- Three of these stand under each spherical tank of a lander and hold it to the top ring. Twelve a year.
- Datum: the axis of the foot's one bolt, and the ring's top face.
- The ring is 10 mm thick, with an 11 mm hole; an M10 x 25 screw comes up through it.
- A 6 mm aluminium web from the tank is welded along the foot's middle line, over the bolt. Its lower edge is 20 mm above the ring, and its outer end 75 mm beyond the bolt.
- At the shortest web, the tank's wall at that height is 63 mm inside the bolt.
- The dry tank weighs about 12 kg: about 50 N on the foot of the shortest web, and 34 N on each of the other two.
- Indoors, dry.

The load of 50 N at most asks for little; the screw and the weld set the shape. The screw reaches 15 mm into the foot, one and a half diameters of M10 thread. With the web's edge at 20 mm, a solid 20 mm plate leaves 5 mm between the screw's tip and the web.

The foot is laser-cut from 5052-H32, which welds readily to the web, then drilled and tapped M10. It is 130 mm long: 75 mm outward, to end with the web, and 55 mm inward, which stays 8 mm off the tank even at the shortest web. One piece therefore serves all three places. The width of 57 mm leaves about 25 mm on each side of the web for the torch, and gives the thin web a sole that doesn't rock. The corners are rounded to 4 mm.

The part in CadQuery (millimetres):

```python
"""Tank foot. Its bolt lies at the origin."""

import cadquery as cq

GUSSET_W = 45
TANK_FOOT_L, TANK_FOOT_T, TANK_FOOT_BOLT = 130, 20, 75


foot = (
    cq.Workplane("XY")
    .center(TANK_FOOT_BOLT - TANK_FOOT_L / 2, 0)
    .rect(TANK_FOOT_L, GUSSET_W + 12)
    .extrude(TANK_FOOT_T)
    .edges("|Z")
    .fillet(4)
    .faces(">Z")
    .workplane(origin=(0, 0, 0))
    .hole(10)
)

result = foot
```
